This is the tall outer wall of a toy robot's drum, clamped between two clear light bands. It also holds the power switch's slider and lets the charging plug in. Yearly need: 20,000. Heights are from the floor, radii from the drum's axis.

- Outside radius 49.8 at height 16.9, leaning inward 0.75°.
- Upper band: level at 59, with a lip of radius 47.0 inside, 2 deep and notched 13.7 wide above the charging socket.
- Lower band: upper edge 1.2 outside a line level at 16.9, arching in front from x = ±36.3, with feet rounded to radius 3.3, through (x, z) = (0, 40.2), (16.5, 42.2), (31.2, 36.8), (35.1, 29.8).
- Charging socket: 18° from straight back, to the robot's left, height 39.35, 7.5 × 2.5; plug bodies to 10.6 × 8.5. The board's tongue below it, 10.5 wide, reaches radius 46.6 at heights 36.5 to 38.1 and must align the wall.
- Slider: 18° to the other side, height 40.45; plate 13 long outside, body up to 6.6 high, fork 6.4 wide at radius 46.7 and widening outward by 19° a side, travel 2.2, stopped by the wall at 30 N.
- One side action at most.

Two ports 36° apart would normally take two slides, and only one is allowed. Both openings therefore flare outward by 19°: 18° for their angle to straight back and 1° of draft. One slide pulled straight back then forms them together.

The wall is white ABS, 2 mm thick, moulded with its lower parting along the arch. The charging window is 7.8 × 3.5 mm in a flat 12 × 9 mm seat that admits the largest plug body.

The slider's slot is 8.6 mm long at radius 46.7, its fork's 6.4 mm plus 2.2 mm of travel, so its ends are the stops. The wall is about 1.4 mm thick there; 30 N over the fork's 2.8 mm height gives 30 / (2.8 × 1.4) = 8 MPa.

Two 1 mm ribs straddle the board's tongue with about 0.1 mm each side, and so set both ports on their parts. They thicken upward, to release from the core.

The part in CadQuery (millimetres):

```python
"""Main wall."""

import cadquery as cq
from math import cos, radians, sin, sqrt, tan, tanh

wall = 2.0
draft = 0.7
play = 0.3
drum_r = 50
lean = 0.75  # the skin narrows upward
skirt_z = 3
flank_play, flank_from = 0.2, 24  # gap on the upright flanks of the arch, outside this x
band_z, band_w = 16.9, 2.4
brow = [(0, 40.2), (7.4, 41.1), (16.5, 42.2), (25.2, 40.7), (31.2, 36.8), (35.1, 29.8), (36.3, 20.2)]
brow_foot_r, brow_lean = 3.3, 2
wall_top = 59
pcb_t = 1.6
main_z = 36.5
main_top = main_z + pcb_t
usb_angle = 162
usb_tongue_w = 10.5
usb_h = 2.5
usb_window, usb_relief, port_r = (7.8, 3.5), (12, 9), 48.7  # room for a micro-B plug and its largest body, 10.6 x 8.5
port_flare = 180 - usb_angle + 1  # both ports widen outward, so that one slide forms them
clock_rib_r, clock_rib_t = 45.3, 1  # two ribs in the wall straddle the board's tongue
switch_angle = 360 - usb_angle
switch_travel = 2
switch_h = 4.7
lever_w = 2
slider_w = 13
slider_h = 6.6
slider_play = 0.1
tine_t = 2.1
fork_gap = lever_w + 2 * slider_play
slider_travel = switch_travel + fork_gap - lever_w  # the lever's stroke and the fork's play
usb_z, switch_z = main_top + usb_h / 2, main_top + switch_h / 2


def polar(r, angle):
    """A place in plan; the angle runs from the front toward the robot's left."""
    return r * sin(radians(angle)), -r * cos(radians(angle))


def skin(z):
    """The drum's outer radius."""
    return drum_r - (z - skirt_z) * tan(radians(lean))


def brow_line():
    """Half of the lower band's middle line, seen from the front."""
    down = cq.Vector(sin(radians(brow_lean)), -cos(radians(brow_lean)), 0)
    knee = cq.Vector(brow[-1][0], band_z + brow_foot_r * (1 - sin(radians(brow_lean))), 0)
    toe = cq.Vector(knee.x + brow_foot_r * cos(radians(brow_lean)), band_z, 0)
    arch = cq.Edge.makeSpline([*(cq.Vector(x, y, 0) for x, y in brow[:-1]), knee], tangents=[cq.Vector(1, 0, 0), down])
    foot = cq.Edge.makeTangentArc(knee, down, toe)
    return [arch, foot]


def under(line, offset=0.0, spread=0.0, inner=25, outer=110, depth=70):
    """What lies under a seam, which crosses the wall squarely and runs on level round the back. spread moves its flanks outward."""
    runs = []
    for edge in line:
        count = 40 if edge.geomType() == "BSPLINE" else 10
        run = []
        for k in range(count + 1):
            p, t = edge.positionAt(k / count), edge.tangentAt(k / count)
            x, z = p.x - t.y * offset, p.y + t.x * offset
            run.append(((x + spread * tanh((x / flank_from) ** 6)) / skin(z), z))
        runs.append(run)
    left = [[(-s, z) for s, z in run[::-1]] for run in runs[::-1]]
    runs = [*left[:-1], left[-1] + runs[0][1:], *runs[1:]]

    rims = []
    for r in (inner, outer):
        curves = [[cq.Vector(r * s, -r * sqrt(1 - s * s), z) for s, z in run] for run in runs]
        rim = [cq.Edge.makeSpline(c, parameters=list(range(len(c)))) for c in curves]
        first, last = curves[0][0], curves[-1][-1]
        rim.append(cq.Edge.makeThreePointArc(last, cq.Vector(0, r, first.z), first))
        rims.append(rim)

    top = [cq.Face.makeRuledSurface(a, b) for a, b in zip(rims[0][:-1], rims[1][:-1])]
    a, b = rims[0][-1], rims[1][-1]
    back = cq.Wire.assembleEdges([
        a,
        cq.Edge.makeLine(a.endPoint(), b.endPoint()),
        b,
        cq.Edge.makeLine(b.startPoint(), a.startPoint()),
    ])
    top.append(cq.Face.makeFromWires(back))
    drop = cq.Location(cq.Vector(0, 0, -depth))
    sides = [cq.Face.makeRuledSurface(edge, edge.moved(drop)) for rim in rims for edge in rim]
    bottom = [face.moved(drop) for face in top]
    return cq.Solid.makeSolid(cq.Shell.makeShell([*top, *sides, *bottom])).fix()


def port(angle, z, r):
    """A workplane that faces out of the wall."""
    return cq.Workplane(cq.Plane(origin=(*polar(r, angle), z), xDir=(*polar(1, angle + 90), 0), normal=(*polar(1, angle), 0)))


def rounded(width, height, r, z=0):
    return cq.Sketch().rect(width, height).vertices().fillet(r).reset().moved(cq.Location(cq.Vector(0, 0, z)))


def port_opening(angle, z, window, seat, corner_r, reach=4):
    """A window through the wall, in a flat seat."""
    flare = tan(radians(port_flare))
    through = port(angle, z, port_r - wall).placeSketch(
        rounded(*window, corner_r / 2),
        rounded(window[0] + 2 * wall * flare, window[1], corner_r / 2, wall),
    ).loft(ruled=True)
    grow = reach * flare
    recess = port(angle, z, port_r).placeSketch(
        rounded(*seat, corner_r),
        rounded(seat[0] + 2 * grow, seat[1] + 2 * grow, corner_r + grow, reach),
    ).loft(ruled=True)
    return through.union(recess)


def usb_opening(reach=4):
    return port_opening(usb_angle, usb_z, usb_window, usb_relief, 1.5, reach)


def slider_opening(reach=4):
    """The ends of the slot stop the slider once the switch's lever is home, so that no hard push reaches the lever."""
    high = slider_h + 2 * slider_play
    return port_opening(switch_angle, switch_z, (fork_gap + 2 * tine_t + slider_travel, high), (slider_w + switch_travel + 2 * play, high + 0.2), 0.3, reach)


def make_ribs():
    """They set the ports on the socket and the switch."""
    tall = wall_top - main_z + 2
    deep = skin(wall_top) - wall / 2 - clock_rib_r - play
    grow = tall * tan(radians(draft))
    # drawn at the top of the wall, where the ribs are thickest, and extruded downward
    return (
        cq.Workplane(cq.Plane(origin=(0, 0, wall_top), xDir=(1, 0, 0), normal=(0, 0, -1)))
        .center(0, clock_rib_r + deep / 2)
        .rarray(usb_tongue_w + 3 * slider_play + clock_rib_t, 1, 2, 1)
        .rect(clock_rib_t + 2 * grow, deep + 2 * grow)
        .extrude(tall, taper=draft)
        .faces("<Z").edges().chamfer(0.3)
        .rotate((0, 0, 0), (0, 0, 1), usb_angle)
    )


def make_main_wall():
    return (
        cq.Workplane("XZ")
        .polyline([
            (skin(band_z) - wall, band_z),
            (skin(band_z), band_z),
            (skin(wall_top), wall_top),
            (skin(wall_top) - wall, wall_top),
        ])
        .close()
        .revolve(360, (0, 0, 0), (0, 1, 0))
        .cut(under(brow_line(), band_w / 2, flank_play))
        .union(make_ribs())
        .cut(usb_opening())
        .cut(slider_opening())
    )


result = make_main_wall()
```
